Behind a robot's fold-down hatch there is a goods compartment. This part lines it. Datum: the centre of the hatch frame's back face.

- It must hold a parcel 200 wide, 250 high and 100 mm deep, and 50 N in all.
- The frame is 324 x 374 mm outside with a 306 x 356 mm opening. It can take screws at x ±157.5, y 0 and ±120, and at x ±70, y ±182.5.
- The closed hatch lands on two steel plates, 36 x 12.7 mm, at x ±110, y +166.5. This part carries them by M3 screws 24 mm apart. It also needs a ledge for a 3 mm wide foam seal.
- A stay at each side, 14 mm wide and 123 mm from the middle, is anchored through the side wall by a 14 mm spacer, 105 mm behind the frame and 117 mm up.
- Free space behind the frame: 330 mm wide for the first 3 mm, then 276 mm wide, to 150 mm deep. The corners where it narrows are rounded to 7 mm.
- 150 a year.

A box open on one side suits vacuum forming, so this is one 2.5 mm ABS sheet drawn over a raised tool, with a plate bonded under its floor. The room inside is 270 x 311 mm at the mouth and 140 deep. The walls taper by 2.6 degrees to release, so the floor falls about 6 mm toward the hatch. The stays leave about 232 mm for the parcel.

A flange of 326 x 376 mm stays flat against the frame and takes all the screws. The box sits 7.5 mm below centre. That makes the ledge 30 mm wide at the top, where the steel plates and the seal must fit, and 15 mm at the bottom.

With 50 N spread over the 270 mm floor, bending is about 50 x 270/8 over 146 mm³, or 12 N/mm² at full thickness. But drawing stretches the sheet to about 2.2 times its area, so the floor comes out near 1.1 mm, not the 2.5 mm in the model. The same sum then gives about 60 N/mm², and ABS yields at about 40. So a 3 mm ABS plate, 220 x 115 mm, is bonded under the floor: even counted alone, it brings the middle down to 10 N/mm² and leaves about 20 in the bare ends. The floor still has to be tested. The spacers pass through 15 mm holes, so the stays' pull doesn't load these thin walls.

The model, in CadQuery:

```python
"""Liner."""

import math

import cadquery as cq

THIN_WALL = 2.5
SEAM = 1.6
CLEAR = {2.5: 2.9, 3: 3.4, 4: 4.5, 5: 5.5, 6: 6.6}  # clearance holes, ISO 273
SIDES = (-1, 1)
SPINE_Y = 30  # in the robot's coordinates, as are FACE_Y, HATCH_Z, LINER_Y and STAY_ANCHOR
TORSO_FRONT = 128.5
FACE_Y = SPINE_Y - SEAM / 2 - TORSO_FRONT
HATCH_Z = 728
FRAME_PROUD = 6
FRAME_T = 20
LINER_Y = FACE_Y - FRAME_PROUD + FRAME_T
LINER, LINER_V, LINER_DEPTH, LINER_DRAFT, LINER_R, LINER_FLANGE = (270, 311), -7.5, 140, 2.6, 20, (326, 376)
STILE_SCREWS, RAIL_SCREWS = [(x * 157.5, v) for x in SIDES for v in (-120, 0, 120)], [(x * 70, v * 182.5) for x in SIDES for v in SIDES]
LINER_SCREWS = STILE_SCREWS + RAIL_SCREWS
MAGNET_X = 110
MAGNET_V = 166.5
STRIKE_PITCH = 24
STAY_ANCHOR = (20, 845)
ANCHOR_SPACER = (14, 8)
STIFFENER, STIFFENER_IN = (220, 115, 3), 65  # ABS plate bonded under the floor, which drawing thins to about 1.1; its middle, from the flange


def rounded(size, radius):
    return cq.Sketch().rect(*size[:2]).vertices().fillet(radius)


LEAF_MAGNETS = [(k * MAGNET_X, MAGNET_V) for k in (-1, 0, 1)]
STRIKES, STRIKE_HOLES = LEAF_MAGNETS[::2], [(side * STRIKE_PITCH / 2, 0) for side in SIDES]
STRIKE_SCREWS = [(x + along, v) for x, v in STRIKES for along, _ in STRIKE_HOLES]


def liner_body(wall, flange_size):
    """The liner with its flange, solid, drawn toward -z: wall = THIN_WALL is its outside, 0 the room in it."""
    inset = LINER_DEPTH * math.tan(math.radians(LINER_DRAFT))
    mouth = rounded([s + 2 * wall for s in LINER], LINER_R + wall)
    floor = rounded([s + 2 * (wall - inset) for s in LINER], LINER_R + wall - inset)
    flange = cq.Workplane("XY", origin=(0, 0, -wall)).placeSketch(rounded(flange_size, 0.5)).extrude(THIN_WALL)
    # the edges where the body meets the flange, inside the flange's outline
    root = cq.selectors.BoxSelector((-150, -175, -wall - 0.1), (150, 175, -wall + 0.1))
    return (
        cq.Workplane("XY", origin=(0, LINER_V, -wall))
        .placeSketch(mouth, floor.moved(cq.Location((0, 0, -LINER_DEPTH))))
        .loft(ruled=True)
        .faces("<Z")
        .edges()
        .fillet(12 + wall)
        .union(flange)
        .edges(root)
        .fillet(3 + THIN_WALL - wall)
    )


ANCHOR_HOLE = ANCHOR_SPACER[0] + 1
UNDERSIDE = cq.Plane(cq.Location((0, LINER_V - LINER[1] / 2 - THIN_WALL, -THIN_WALL), (90 + LINER_DRAFT, 0, 0)))  # of the sloping floor, at the flange: z points out of it, y toward the hatch

# the stiffener starts within the wall, so that both are drawn as one solid
stiffener = (
    cq.Workplane(UNDERSIDE)
    .workplane(offset=-THIN_WALL / 2)
    .center(0, -STIFFENER_IN)
    .placeSketch(rounded(STIFFENER, 5))
    .extrude(STIFFENER[2] + THIN_WALL / 2)
)
screw_holes = cq.Workplane("XY").pushPoints(LINER_SCREWS + STRIKE_SCREWS).circle(CLEAR[3] / 2).extrude(10, both=True)
# one bore through both side walls
anchor_holes = (
    cq.Workplane("YZ")
    .center(STAY_ANCHOR[1] - HATCH_Z, LINER_Y - STAY_ANCHOR[0])
    .circle(ANCHOR_HOLE / 2)
    .extrude(LINER[0] / 2 + 10, both=True)
)

liner = (
    liner_body(THIN_WALL, LINER_FLANGE)
    .cut(liner_body(0, LINER_FLANGE))
    .union(stiffener)
    .cut(screw_holes)
    .cut(anchor_holes)
)

result = liner
```
